A prosthetic hand's first gear stage has no teeth: three rollers run between a small sun shaft and a thin sprung ring, in traction grease. You have the roller.

From the stage's axis: the sun is 1.44 mm in diameter, hardened and ground, and the three rollers' pins stand at a radius of 4.68 mm. The ring's bore is 17.21 mm before it is sprung over the rollers; it is ground last, to suit the sun and the rollers as measured with their bushes in. A bronze bush, 4.02 mm outside, is pressed into each roller and runs loosely on its pin. Between the carrier's face and the sun's collar there is 3.2 mm of height.

The ring presses each roller onto the sun with 75 N, and each passes 5.7 N of drive. The sun turns at about 8,600 rpm. Make 450 a year.

The sun and the pin circle give the diameter: 2 x 4.68 - 1.44 = 7.92 mm. Sun and two rollers then span 17.28 mm, so the ring is stretched by 0.07 mm, which is what presses the stage together.

Width is what I can choose. At 2.8 mm, with 0.2 mm chamfers, the track is 2.4 mm wide. On so thin a sun, 75 N over that track makes a contact pressure of about 1,370 MPa. Soft steel wouldn't bear this for long, so I take 100Cr6. A narrower roller would raise the pressure, and a wider one would use up the clearance in height.

The roller is turned with stock, hardened, and then ground inside and out, because an error in diameter goes straight into the ring's pressure. The 4 mm bore holds the bush with 0.02 mm of interference. That swells the roller by 0.005 to 0.006 mm, and two such rollers would stretch a 17.21 mm ring by about 0.01 mm more, which adds about 15% to its pressure. So the rollers are measured with their bushes in, and the ring is then ground 0.07 mm smaller than sun and two rollers span.

The part in OpenSCAD (millimetres):

```openscad
// Friction roller.

$fn = 96;

ROLLER_D = 7.92;
ROLLER_BORE = 4;
ROLLER_WIDTH = 2.8;

// Turned bush with all four corners chamfered.
module bush(bore_d, d, length, edge = 0.2) {
    r_in = bore_d / 2;
    r_out = d / 2;
    rotate_extrude()
        polygon([
            [r_in + edge, 0],
            [r_out - edge, 0],
            [r_out, edge],
            [r_out, length - edge],
            [r_out - edge, length],
            [r_in + edge, length],
            [r_in, length - edge],
            [r_in, edge]
        ]);
}

bush(ROLLER_BORE, ROLLER_D, ROLLER_WIDTH);
```
